Bolted to a palletizing robot's turntable, this bracket anchors the shoulder's gas spring and carries the stand of a levelling link. From a 10 mm dowel on the turntable's pad, the pad has a second locating pin 200 mm rearward and M16 threads at −40, 45 and 130 mm, 35 mm to either side; the spring's pin (25 mm at its tip, 34 mm at its shank) crosses 315 mm rearward and 110 mm up, and the stand's feet sit 225 mm up, with M12 screws at 160 and 238 mm rearward, 112 mm to the far side and 75 mm to the near. Midway between each pair, at 199 mm, the stand is located by a 10 mm dowel on the far side and by the 6 mm shank of a diamond pin on the near. The spring's pin has its flange on the far side, held by four M6 on a 62 mm circle. On the near side a conduit holder takes M6 at −30 and 50 mm, 44 mm up, and a cover over the pin's tip takes M4 at 291 mm, 88, 110 and 132 mm up. The spring pushes with up to 13 kN and swings between the supports, the link pulls 4 kN in work and about 43 kN once in a crash, 470 mm above the pad, a cable bundle crosses low down through 36 mm, and 60 are made a year.

The spring needs a clear lane with its pin held on both sides, so the bracket is a channel: two 18 mm walls on a 28 mm sole, open above and at both ends.

A356 is sand cast round one core. Square blocks for the outer ledge and the sole's raised face would tear the sand as the pattern is drawn, so their unmilled sides have the walls' 1.5°, 0.9 mm over the ledge's 35 mm. They widen toward the parting, so that the ledge keeps its 37 mm at the tip and the sole its 310 mm at the edges. The milled faces are flat and get their draft in the milling stock, 2.1 mm over the 81 mm from the sole's middle to its edge. At 60 a year a pattern costs less than welding and straightening this many faces.

In a crash the link tips the bracket with 43 kN x 0.47 m = 20 kN m. Six M16 at 40 kN, on average 115 mm from the nearer end of the sole, resist 28 kN m, so the bracket does not tip over. The joint does not stay shut, though: the 310 mm sole starts to gape once the pressure's middle comes within a third of its length, 103 mm, of that end, at 240 kN x 0.0117 m = 2.8 kN m. In work the link asks 4 kN x 0.47 m = 1.9 kN m and the joint stays shut; in a crash the sole's rear lifts, and the six screws must be tightened anew afterwards.

The stand's feet are wider apart than the lane. One ledge therefore stands outside the far wall and the other inside the near wall, both at least 37 mm deep for 22 mm of M12 thread.

Bosses thicken both walls at the spring's pin. The cables cross in a groove of the sole, through 36 mm holes in the walls. Sole, ledges and pin bore are milled; the other holes are drilled, reamed and tapped in a jig.

The model, in build123d:

```python
"""Balancer bracket. X runs rearward, Y up and Z ("h" in the comments) toward the near side; the brief's dowel meets the sole's underside at (0, 1430, 200)."""

import math
from collections import namedtuple
from functools import cache
from build123d import *

DRAFT = 1.5
SLOPE = math.tan(math.radians(DRAFT))
UP, DOWN = (0, 0, 1), (0, 0, -1)
PIPE_THREAD = 16.662  # G 3/8
PITCH = {3: 0.5, 4: 0.7, 5: 0.8, 6: 1, 8: 1.25, 10: 1.5, 12: 1.75, 16: 2, 20: 2.5, PIPE_THREAD: 1.337}
CLEARANCE = {3: 3.4, 4: 4.5, 5: 5.5, 6: 6.6, 8: 9, 10: 11, 12: 13.5, 16: 17.5, 20: 22}
CLAMP_HOLE = 8  # drilled through the castings for the screws that hold them on the mill's plate
LEAD = 0.5  # lead-in chamfer
Diamond = namedtuple("Diamond", "d head shank depth")
BRACKET_DIAMOND = Diamond(10, 18, 6, 9)


def polar(r, angle, at=(0, 0)):
    return (at[0] + r * math.cos(math.radians(angle)), at[1] + r * math.sin(math.radians(angle)))


def plus(a, b):
    return tuple(p + q for p, q in zip(a, b))


def ring(across, count, start=0, at=(0, 0)):
    return [polar(across / 2, start + 360 * k / count, at) for k in range(count)]


def grid(xs, ys):
    return [(x, y) for x in xs for y in ys]


def along(at, turn, points):
    return [polar(v, turn + 90, polar(u, turn, at)) for u, v in points]


def level(points, z):
    return [(x, y, z) for x, y in points]


EYE_BEARING = (25, 42, 20)
TABLE_Z = 1325
BRACKET_SEAT = 105
BALANCER_H = 200
LUG_FACE = 305
SLOT_H = (132, 266)
BALANCER_FOOT = (315, 1540)
BRACKET_Z = TABLE_Z + BRACKET_SEAT
BRACKET_OUTLINE = [(-85, 1432, 10), (255, 1432, 10), (275, 1462, 40), (392, 1535, 44), (285, 1622, 30), (262, 1652, 10), (112, 1652, 40), (-85, 1505, 30)]
BRACKET_H, BRACKET_WALL, BRACKET_SOLE, BRACKET_TOP = (107, 293), 18, 1458, 1655
SOLE_X = (-70, 240)
LEDGE_X, LEDGE_LOW, LEDGE_H = (138, 260), 1618, (72, 258)  # the ledges that carry the stand
BRACKET_SCREWS, BRACKET_DOWELS = grid((-40, 45, 130), (165, 235)), [(0, 200), (200, 200)]  # x, h
DOWEL = (10, 30)  # bracket and stand each sit on one round dowel and one diamond pin
DOWEL_SEATS = [("dowel", DOWEL[0], DOWEL[1] / 2 + 1), ("diamond pin", BRACKET_DIAMOND.shank, BRACKET_DIAMOND.depth + 1)]
BRACKET_HOLDER, HARNESS_HOLE, HARNESS_BORE = (10, 1474), (88, 1466), 36  # the harness crosses in a groove of the sole, below the gas spring's lowest swing
PIN_COVER_SCREWS = grid((291,), (1518, 1540, 1562))
STAND_SCREWS, STAND_DOWELS = grid((160, 238), (88, 275)), grid((199,), (88, 275))
EYE_PIN_FLANGE = 86
EYE_PIN_SHANK = 34
EYE_PIN_SCREWS = ring(62, 4, 45)
HOLDER_SCREWS = [(-40, 0), (40, 0)]
Holes = namedtuple("Holes", "name kind d depth places way lead angle fine", defaults=(DOWN, 0, 45, None))


def tapped(name, size, depth, places, way=DOWN, fine=None):
    """Coarse threads, unless a fine pitch is given."""
    return Holes(name, "tap", size, depth, places, way, fine=fine)


def drilled(name, d, depth, places, way=DOWN):
    return Holes(name, "drill", d, depth, places, way)


def reamed(name, d, depth, places, way=DOWN):
    return Holes(name, "ream", d, depth, places, way)


def bored(name, d, depth, places, way=DOWN, lead=LEAD):
    """Flat-bottomed seats with a lead-in."""
    return Holes(name, "bore", d, depth, places, way, lead)


def lead_length(width, angle):
    return round(width / math.tan(math.radians(angle)), 3)


def pilot(holes):
    """Diameter and full depth of the drill that opens a hole."""
    if holes.kind == "tap":
        pitch = holes.fine or PITCH[holes.d]
        return round(holes.d - pitch + 0.01, 1), holes.depth + 2.5 * pitch
    return (holes.d - 0.2 if holes.d <= 13 else holes.d - 0.5, holes.depth + 0.5) if holes.kind == "ream" else (holes.d, holes.depth)


def clamping(places, way=DOWN):
    return drilled("clamping holes", CLAMP_HOLE, 700, places, way)


def turned(profile):
    with BuildPart() as part:
        with BuildSketch(Plane.XZ):
            Polygon(*[p for p, q in zip(profile, profile[1:] + profile[:1]) if math.dist(p, q) > 1e-6], align=None)
        revolve(axis=Axis.Z)
    return part.part


def cut(table):
    """Cuts a table of holes from the part in hand."""
    for holes in table:
        r, (d, depth) = holes.d / 2, pilot(holes)
        full = depth if holes.kind == "ream" else holes.depth
        point = 0 if holes.kind in ("bore", "counterbore") else d / 2 / math.tan(math.radians(59))
        tool = turned([(0, -0.2), (r + holes.lead, -0.2), *([(r + holes.lead, 0), (r, lead_length(holes.lead, holes.angle))] if holes.lead else []),
                       (r, full), (d / 2, full), (d / 2, depth), (0, depth + point)])
        add([Plane(place, z_dir=holes.way) * tool for place in holes.places], mode=Mode.SUBTRACT)


def outline(corners):
    """A face inside straight lines that meet in round corners."""
    arcs = []
    for before, (x, y, r), after in zip(corners[-1:] + corners[:-1], corners, corners[1:] + corners[:1]):
        here = Vector(x, y)
        a, b = (Vector(*before[:2]) - here).normalized(), (Vector(*after[:2]) - here).normalized()
        half = math.acos(a.dot(b)) / 2
        arcs.append((here + a * (r / math.tan(half)), here + (a + b).normalized() * (r / math.sin(half) - r), here + b * (r / math.tan(half))))
    face = Face(Wire([e for arc, following in zip(arcs, arcs[1:] + arcs[:1]) for e in (Edge.make_three_point_arc(*arc), Edge.make_line(arc[2], following[0]))]))
    return face if face.normal_at().Z > 0 else -face


def disc(r, at=(0, 0)):
    return Face(Wire.make_circle(r, Plane((*at, 0))))


def drawn(face, z0, z1, edge=0, draft=DRAFT):
    """The face raised from z0 to z1, narrowing by the draft, with its far edge rounded."""
    with BuildPart() as part:
        extrude(face, amount=abs(z1 - z0), taper=draft)
        if edge:
            fillet(part.faces().sort_by(Axis.Z)[-1].edges(), edge)
    return (part.part if z1 > z0 else part.part.mirror(Plane.XY)).translate((0, 0, z0))


def slab(face, z0, z1, parting, edge=0):
    """A plate or boss from z0 to z1, drafted both ways from the parting."""
    return drawn(face, parting, z0, edge) + drawn(face, parting, z1, edge)


def rod(r, z0, z1, at=(0, 0)):
    return Solid.make_cylinder(r, abs(z1 - z0), Plane((*at, min(z0, z1))))


def bar(x, y, z):
    """A block between two limits along each axis."""
    return Solid.make_box(x[1] - x[0], y[1] - y[0], z[1] - z[0], Plane((x[0], y[0], z[0])))


def block(x, y, z, parting):
    """A cast block, drafted both ways from the parting; x and y are its limits at the end farther from it."""
    more = max(abs(end - parting) for end in z) * SLOPE
    (x0, x1), (y0, y1) = ((a - more, b + more) for a, b in (x, y))
    return slab(outline([(x0, y0, 5), (x1, y0, 5), (x1, y1, 5), (x0, y1, 5)]), *z, parting)


SKYWARD, FLOORWARD = (0, 1, 0), (0, -1, 0)
BRACKET_PIN_H, BRACKET_BOSS_H = 2 * BALANCER_H - LUG_FACE, 2 * BALANCER_H - SLOT_H[0]
BRACKET_HOLES = [
    drilled("foot screws", CLEARANCE[16], BRACKET_SOLE - BRACKET_Z + 1, [(x, BRACKET_Z, h) for x, h in BRACKET_SCREWS], SKYWARD),
    reamed("foot dowels", DOWEL[0], BRACKET_SOLE - BRACKET_Z + 1, [(x, BRACKET_Z, h) for x, h in BRACKET_DOWELS], SKYWARD),
    tapped("stand screws", 12, 22, [(x, BRACKET_TOP, h) for x, h in STAND_SCREWS], FLOORWARD),
    *(reamed("stand " + name, d, depth, [(x, BRACKET_TOP, h)], FLOORWARD) for (name, d, depth), (x, h) in zip(DOWEL_SEATS, STAND_DOWELS)),
    bored("balancer pin bore", EYE_PIN_SHANK, BRACKET_H[0] + BRACKET_WALL - BRACKET_PIN_H + 1, [(*BALANCER_FOOT, BRACKET_PIN_H)], UP),
    reamed("balancer pin tip", EYE_BEARING[0], BRACKET_H[1] - BRACKET_BOSS_H + 2, [(*BALANCER_FOOT, BRACKET_BOSS_H)], UP),
    tapped("cover screws", 4, 10, level(PIN_COVER_SCREWS, BRACKET_H[1])),
    tapped("balancer pin screws", 6, 14, level([plus(BALANCER_FOOT, p) for p in EYE_PIN_SCREWS], BRACKET_PIN_H), UP),
    tapped("conduit holder", 6, 12, level(along(BRACKET_HOLDER, 0, HOLDER_SCREWS), BRACKET_H[1])),
    clamping(level([(141, 1592), (184, 1592)], BRACKET_H[1] + 1)), clamping([(x, BRACKET_SOLE, h) for x, h in grid((-5, 178), (145, 245))], FLOORWARD),
    clamping([(x, BRACKET_TOP, LEDGE_H[0] + 12) for x in (146, 180, 218, 252)], FLOORWARD)]


def bracket_blank(stock=0):
    with BuildPart() as bracket:
        add(slab(outline(BRACKET_OUTLINE), *BRACKET_H, BALANCER_H, 7))
        add(block(SOLE_X, (BRACKET_Z - stock - 10, BRACKET_Z + 10), (BRACKET_H[0] + 12, BRACKET_H[1] - 12), BALANCER_H))
        add(block(LEDGE_X, (LEDGE_LOW, BRACKET_TOP + stock + 10), (LEDGE_H[0], BRACKET_H[1] - 3), BALANCER_H))
        for y, side in ((BRACKET_Z - stock, SKYWARD), (BRACKET_TOP + stock, FLOORWARD)):  # the milled faces are flat
            split(bisect_by=Plane((0, y, 0), z_dir=side))
        add(drawn(disc(EYE_PIN_FLANGE / 2 + 1, BALANCER_FOOT), BRACKET_H[0] + BRACKET_WALL + 2, BRACKET_PIN_H - stock))
    return bracket.part


def bracket_room(stock=0):
    with BuildPart() as room:
        with BuildSketch(Plane.XY.offset(BRACKET_H[0] + BRACKET_WALL)):
            add(outline([(-120, BRACKET_SOLE, 5), (300, BRACKET_SOLE, 5), (300, 1440, 5), (420, 1440, 5), (420, 1690, 5), (-120, 1690, 5)]))
        extrude(amount=BRACKET_H[1] - BRACKET_H[0] - 2 * BRACKET_WALL)
        fillet(room.edges().filter_by(Plane.XY), 4)
        add(bar(LEDGE_X, (LEDGE_LOW, 1700), (LEDGE_H[1], BRACKET_H[1])), mode=Mode.SUBTRACT)
        add(bar(LEDGE_X, (BRACKET_TOP + 8, 1690), (LEDGE_H[1], BRACKET_H[1] - BRACKET_WALL)))
        add(drawn(disc(22, BALANCER_FOOT), BRACKET_H[1], BRACKET_BOSS_H), mode=Mode.SUBTRACT)
        add(rod(HARNESS_BORE / 2, BRACKET_H[0] - 25, BRACKET_H[1] + 25, HARNESS_HOLE))
    return room.part


@cache
def make_balancer_bracket():
    with BuildPart() as bracket:
        add(bracket_blank())
        add(bracket_room(), mode=Mode.SUBTRACT)
        cut(BRACKET_HOLES)
    return bracket.part


result = make_balancer_bracket()
```
